Design the body of a disposable 96-well PCR plate: it holds the samples and passes heat to them. We need 2,000,000 a year.

Heights are from the well tips.
- **Block:** 12 × 8 tapered holes at 9.00 mm pitch, 17° included. They suit wells 6.0 mm across at height 11 and clear their tips.
- **Closures:** cap plugs 5.56 mm across reach 2.5 mm into each mouth. Film needs a flat face 0.5 mm wide round it.
- **Contents:** 200 µL, visible, ending 3 mm below the plug. 50 µL must follow the block within a 6 s time constant.
- **Loads:** a 105 °C lid presses with 100 N over all wells. Spinning in matching holes puts up to 10 N on each.
- **Removal:** the tapers cling with 25 N in all, but fingertips under the ends may use only 10 N.
- **Limits:** 127.76 × 85.48 × 23 mm, 16 g.
- **Environment:** −20 °C storage, 121 °C autoclave, ethanol, bleach.

Orientation must be plain by eye and touch.

Heat decides the wall. At 0.26 mm, 50 µL follows the block in about 5 s; 0.4 mm would take about 7 s. The cones copy the block's taper, so they touch metal and carry the lid and spin loads directly.

Clear medical polypropylene bears the autoclave and the chemicals, and injection moulding fills such walls in one shot. The necks have 0.5° of draft and 0.35 mm walls.

A height of 20.2 mm leaves 3.6 mm between 200 µL and the plug. The 5.46 mm bore grips the plug, and a 0.5 mm lead-in centres it. Each mouth has its own rim, 0.6 mm high, with a 0.55 mm flat land, so film pressure falls only there.

The deck is 120 × 80 mm and only 0.7 mm thick. It is meant to bend, so that the end columns come free first, at about 4.3 N instead of 25 N. The plate weighs about 13 g. A 5 mm cut at H12 marks orientation. Ejector marks are sunk 0.05 mm between the wells, off the lands.

CAD program (build123d, mm):

```python
"""Plate."""

from math import radians, tan
from build123d import *

COLUMNS, ROWS, PITCH = 12, 8, 9
HEIGHT = 20.2
LENGTH, WIDTH, DECK = 120, 80, 0.7
CORNER_R = 3.5
CUT_CORNER = 5  # at H12
EDGE_DRAFT = 3
MARK_D = 2  # ejector marks, one amid each four wells
MARK_DEPTH = 0.05
RIM_D, RIM_H, RIM_R, RIM_ANGLE = 7.8, 0.6, 0.3, 5
LEAD_IN, LEAD_ANGLE = 0.5, 30
SHOULDER_D, CONE_H, CONE_ANGLE = 6, 11, 17
TIP_R = 1.5
NECK_DRAFT = 0.5  # inside and outside, for an even wall
ROOT_FLARE = 0.3  # where the neck meets the deck
BORE = 5.46  # at the top of the seat for the plug of a 0.2 mL cap strip
WALL, FLOOR = 0.26, 0.3
DECK_TOP = HEIGHT - RIM_H
DECK_UNDER = DECK_TOP - DECK
MOUTH_D = BORE + 2 * LEAD_IN * tan(radians(LEAD_ANGLE))
WELLS = GridLocations(PITCH, PITCH, COLUMNS, ROWS)
MARKS = GridLocations(2 * PITCH, 2 * PITCH, COLUMNS // 2, ROWS // 2)


def slope(angle):
    return tan(radians(angle))


def cone_r(z):
    return SHOULDER_D / 2 - (CONE_H - z) * slope(CONE_ANGLE / 2)


def well_outside():
    """Tip, cone, neck and rim of one well, solid."""
    tip = (cone_r(0), 0)
    root = (SHOULDER_D / 2 + (DECK_UNDER - CONE_H) * slope(NECK_DRAFT), DECK_UNDER)
    crest = (RIM_D / 2 - RIM_H * slope(RIM_ANGLE), HEIGHT)
    with BuildPart() as well:
        with BuildSketch(Plane.XZ) as section:
            Polygon((0, 0), tip, (SHOULDER_D / 2, CONE_H), root, (RIM_D / 2, DECK_UNDER),
                    (RIM_D / 2, DECK_TOP), crest, (0, HEIGHT), align=None)
            for corner, radius in (tip, TIP_R), (crest, RIM_R):
                fillet(section.vertices().sort_by_distance(corner)[0], radius)
            chamfer(section.vertices().sort_by_distance(root)[0], ROOT_FLARE)
        revolve(axis=Axis.Z)
    return well.part


def well_inside():
    """The room for the sample: floor, cone, bore and lead-in."""
    foot = (cone_r(FLOOR) - WALL, FLOOR)
    seat = (BORE / 2, HEIGHT - LEAD_IN)
    mouth = (MOUTH_D / 2, HEIGHT)
    with BuildPart() as room:
        with BuildSketch(Plane.XZ) as section:
            with BuildLine():
                cone = PolarLine(foot, HEIGHT, 90 - CONE_ANGLE / 2, mode=Mode.PRIVATE)
                bore = IntersectingLine(seat, (-slope(NECK_DRAFT), -1), cone)
                Polyline(seat, mouth, (0, HEIGHT), (0, FLOOR), foot, bore @ 1)
            make_face()
            fillet(section.vertices().sort_by_distance(foot)[0], TIP_R - WALL)
        revolve(axis=Axis.Z)
    return room.part


def deck():
    """The flat sheet, with three round corners and the cut one."""
    h12 = (LENGTH / 2, -WIDTH / 2)
    with BuildPart() as sheet:
        with BuildSketch(Plane.XY.offset(DECK_UNDER)) as outline:
            Rectangle(LENGTH, WIDTH)
            fillet(outline.vertices().sort_by_distance(h12)[1:], CORNER_R)
            chamfer(outline.vertices().sort_by_distance(h12)[0], CUT_CORNER)
        extrude(amount=DECK, taper=EDGE_DRAFT)
    return sheet.part


sheet, outside, inside = deck(), well_outside(), well_inside()
with BuildPart() as plate:
    add(sheet)
    with BuildSketch(Plane.XY.offset(DECK_TOP)), MARKS:
        Circle(MARK_D / 2)
    extrude(amount=-MARK_DEPTH, mode=Mode.SUBTRACT)
    with WELLS:
        add(outside)
        add(inside, mode=Mode.SUBTRACT)

result = plate.part
```
